A roller at the tip of a forked steel arm runs under the lever of a strapping tool. This part is its axle.

- The fork is 12.7 mm wide over its cheeks, with a gap of 6.4 mm and a 4.00 mm hole through both cheeks.
- The steel roller is 6 mm wide, with a 4.2 mm bore, and must turn freely.
- Force on the roller: up to 36 N when no strap is held, in slow strokes. When the lever is pushed down on a taut strap, a hand force of 200 N, 190 mm from the lever's pivot, puts about 450 N on the roller, 85 mm from it.
- At the end of its travel, one side of the fork passes 1.3 mm from an aluminium wall. The axle is fitted from that side.
- It must not work loose or touch the wall.
- Dust, and oil once a week. The need is 6,000 a year.

The load is small for this pin: even 450 N on 4 x 6 mm is 19 MPa, and it bends the shank to about 115 MPa, while soft 303 yields at 190 MPa or more. Holding the pin and clearing the wall matter more than strength.

I turn it from stainless steel 303, which machines easily and needs no coating. The shank is 4.03 mm, so it presses into both cheeks with 0.03 mm of interference, while the roller keeps 0.17 mm of play. A head 7.2 mm across stops the pin at the right depth. It is 1 mm thick and leaves about 0.3 mm to the wall.

Below the head the shank is 12.7 mm long and ends flush with the far cheek. A slim taper, 0.3 mm deep over 0.8 mm, guides it into the second hole.

The part in CadQuery (millimetres):

```python
"""Roller pin."""

import cadquery as cq

TIGHT = 0.03
ARM_T = 12.7
ROLLER_PIN_D = 4
HEAD_D = 7.2
HEAD_T = 1

r = (ROLLER_PIN_D + TIGHT) / 2

# half section, (radius, z)
profile = [
    (0, -ARM_T),
    (r - 0.3, -ARM_T),
    (r, 0.8 - ARM_T),
    (r, 0),
    (HEAD_D / 2, 0),
    (HEAD_D / 2, HEAD_T - 0.3),
    (HEAD_D / 2 - 0.3, HEAD_T),
    (0, HEAD_T),
]

result = (
    cq.Workplane("XZ")
    .polyline(profile)
    .close()
    .revolve(360, (0, 0, 0), (0, 1, 0))
)
```
